Inside a roughness sensor, a rocking arm must keep its place to micrometres relative to the nose. You design the backbone between them, 10,000 a year. Datum: its front end on the tube's axis, x rearward, z up.

- It is bonded in a tube of 8.2 bore, and may be 27.9 long.
- In front, the nose is held by two M1.6 screws at y = ±1.7, z = 2.1. At the rear, a coil carrier has two 1.18 pegs, 1.5 long, at the same places.
- The arm hangs on a 0.05 foil, clamped from below against z = -0.25 by M1.6 screws at x = 12.1, y = ±2.2. The foil must start to flex exactly at x = 10.4.
- The arm is 1.2 wide and reaches up to z = -0.1, but only to z = -1 from x = 10.4 to 15.4, where it passes under the foil. Its clamp fills x = 6.9 to 9.4, y = ±3.2, up to z = 0.75, with screw ends to 1.05. All of it rocks by 0.5°.
- A spring 1 in diameter presses on the arm at x = 5 and needs a setting screw above it.

The arm takes the lower half of the tube, so the backbone is the upper half of a round bar. I die-cast it in aluminium A380 and then machine what sets the arm's position; plastic would creep under the clamping screws.

The bar is 8.08 in diameter, which leaves 0.06 all round for adhesive. Its flat underside is at z = 0.6, 0.7 above the arm's highest edge.

Two lugs come down to z = -0.25 for the foil, 1.8 apart; the arm passes below them, with its top at z = -1. A slot is milled across in front of them, up to z = 1.4. It gives the arm's clamp room to rock, and cuts the lugs off square at x = 10.4, so the foil flexes from a sharp, straight edge.

Tapped M1.6 holes take the foil's screws, the nose's screws and the setting screw, whose hole also houses the spring. Outside the nose's threads 0.5 of metal remains. Two 1.2 holes at the rear take the pegs.

The front end seats the nose. Left as cast, its draft of 0.5° would tip the nose by 0.16 at the stylus, 17.8 in front. So the casting has 0.3 of stock there, which is milled off square to the axis at x = 0.

The model, in build123d:

```python
"""Detector frame. Its front end is at x = 19.6, and the tube's axis at z = 7.3."""

import math
from build123d import *
from build123d import draft as draft_faces

ADD, CUT, KEEP = Mode.ADD, Mode.SUBTRACT, Mode.INTERSECT
SIDES = (1, -1)
RIB_DRAFT = 0.5
CAST_GLUE = 0.12
FRAME_STOCK = 0.3
BOLT_D = 1.6
DETECTOR_Z = 7.3
TUBE_BORE = 8.2
SPINE_X = (19.6, 47.5)
NOSE_SCREWS = [(side * 1.7, 9.4) for side in SIDES]
NOSE_THREAD_L = 3
PEG_D = 1.2
PEG_L = 1.5
ARM_Z = 7
PIVOT_X = 29.5
PIVOT_L = 1
PIVOT_LEAF_T = 0.05
PIVOT_Y = 2.2
PIVOT_CLAMP_L = 3.4
RELIEF_L = 3.9
RELIEF_Z = 8.7
FORCE_X = 24.6
PIVOT_CLAMP_X = (PIVOT_X + PIVOT_L / 2, PIVOT_X + PIVOT_L / 2 + PIVOT_CLAMP_L)
PIVOT_SCREWS = [(sum(PIVOT_CLAMP_X) / 2, side * PIVOT_Y) for side in SIDES]
PIVOT_SEAT, SPINE_ROOF = ARM_Z + PIVOT_LEAF_T, ARM_Z + 0.9
ALONG_X, DOWN = Rot(0, 90, 0), Rot(180, 0, 0)


def tan(degrees):
    return math.tan(math.radians(degrees))


def polygon(plane, points):
    """A sketch through points (u, v), or (u, v, corner radius)."""
    area = sum(a[0] * b[1] - b[0] * a[1] for a, b in zip(points, [*points[1:], points[0]]))
    with BuildSketch(plane) as sketch:
        Polygon(*[p[:2] for p in points[:: 1 if area > 0 else -1]], align=None)
        for u, v, radius in (p for p in points if len(p) > 2 and p[2]):
            fillet(sketch.vertices().sort_by_distance((u, v, 0))[0], radius)
    return sketch.sketch


def span(middle, size):
    return (middle - size / 2, middle + size / 2)


def both(half):
    return (-half, half)


def pad(points, z, draft=0, mode=ADD, edge=0, plane=Plane.XY):
    """An outline (x, y), extruded from z[0] to z[1]; it narrows by the draft on its way, and its far end has edges of radius edge."""
    way, turn = (1, Location()) if z[1] > z[0] else (-1, DOWN)
    with BuildPart() as boss:
        extrude(polygon(Plane.XY, [(x, way * y, *radius) for x, y, *radius in points]), abs(z[1] - z[0]))
        if draft:
            draft_faces(boss.faces().sort_by(Axis.Z)[1:-1], Plane.XY, draft)
        if edge:
            fillet(boss.faces().sort_by(Axis.Z)[-1].edges(), edge)
    add(plane.offset(z[0]) * (turn * boss.part), mode=mode)


def block(x, y, z, r=0, draft=0, mode=ADD, edge=0):
    pad([(x[0], y[0], r), (x[1], y[0], r), (x[1], y[1], r), (x[0], y[1], r)], z, draft, mode, edge)


def posts(places, d, z, draft=0, mode=ADD):
    """Round bosses or holes at places (x, y), of diameter d at z[0]."""
    height, stand = abs(z[1] - z[0]), (Align.CENTER, Align.CENTER, Align.MIN)
    with Locations(*[Pos(x, y, z[0]) * Rot(180 * (z[1] < z[0]), 0, 0) for x, y in places]):
        if draft:
            Cone(d / 2, d / 2 - height * tan(draft), height, align=stand, mode=mode)
        else:
            Cylinder(d / 2, height, align=stand, mode=mode)


def rods(places, d, x, mode=ADD, draft=0):
    """Round bosses or holes along x, at places (y, z), of diameter d at x[0]."""
    length = abs(x[1] - x[0])
    with Locations(*[Pos(sum(x) / 2, y, z) * Rot(0, math.copysign(90, x[1] - x[0]), 0) for y, z in places]):
        if draft:
            Cone(d / 2, d / 2 - length * tan(draft), length, mode=mode)
        else:
            Cylinder(d / 2, length, mode=mode)


def turned(profile, at=Location(), mode=ADD):
    """A profile (r, z), revolved about the z axis of at."""
    revolve(at * polygon(Plane.XZ, profile), Axis.Z.located(at), mode=mode)


def blind_threads(places, d, pitch, length, turn=Location()):
    """Tapped holes along the z of turn, from places (x, y, z); the drill goes two pitches further."""
    core, floor = (d - pitch) / 2, length + 2 * pitch
    for place in places:
        turned([(0, -0.2), (d / 2, -0.2), (d / 2, length), (core, length), (core, floor), (0, floor + 0.6 * core)], Pos(*place) * turn, CUT)


def spine_casting(stock=0):
    """The upper half of a round bar, with two lugs that the foil is clamped on; FRAME_STOCK stands on its front end, and stock under the lugs."""
    lugs = span(PIVOT_SCREWS[0][0], PIVOT_CLAMP_L + 2 * FRAME_STOCK)
    length = (SPINE_X[0] - FRAME_STOCK, SPINE_X[1])
    with BuildPart() as spine:
        block(length, both(5), (SPINE_ROOF, 12), draft=RIB_DRAFT)
        for side in SIDES:
            block(lugs, (side * 0.9, side * 5), (SPINE_ROOF, PIVOT_SEAT - stock), draft=3)
        rods([(0, DETECTOR_Z)], TUBE_BORE - CAST_GLUE, length, KEEP)
    return spine.part


with BuildPart() as frame:
    add(spine_casting())
    # The front end is milled square, to seat the nose
    block((SPINE_X[0] - 1, SPINE_X[0]), both(TUBE_BORE), (0, 12), mode=CUT)
    # A slot gives the arm's clamp room, and the lugs a square edge for the leaf's root
    block((PIVOT_CLAMP_X[0] - RELIEF_L, PIVOT_CLAMP_X[0]), both(TUBE_BORE), (0, RELIEF_Z), mode=CUT)
    posts([*PIVOT_SCREWS, (FORCE_X, 0)], BOLT_D, (0, 12), mode=CUT)
    blind_threads([(SPINE_X[0], y, z) for y, z in NOSE_SCREWS], BOLT_D, 0.35, NOSE_THREAD_L, ALONG_X)
    rods(NOSE_SCREWS, PEG_D, (SPINE_X[1], SPINE_X[1] - PEG_L - 0.5), CUT)  # for the bobbin's pegs

result = frame.part
```
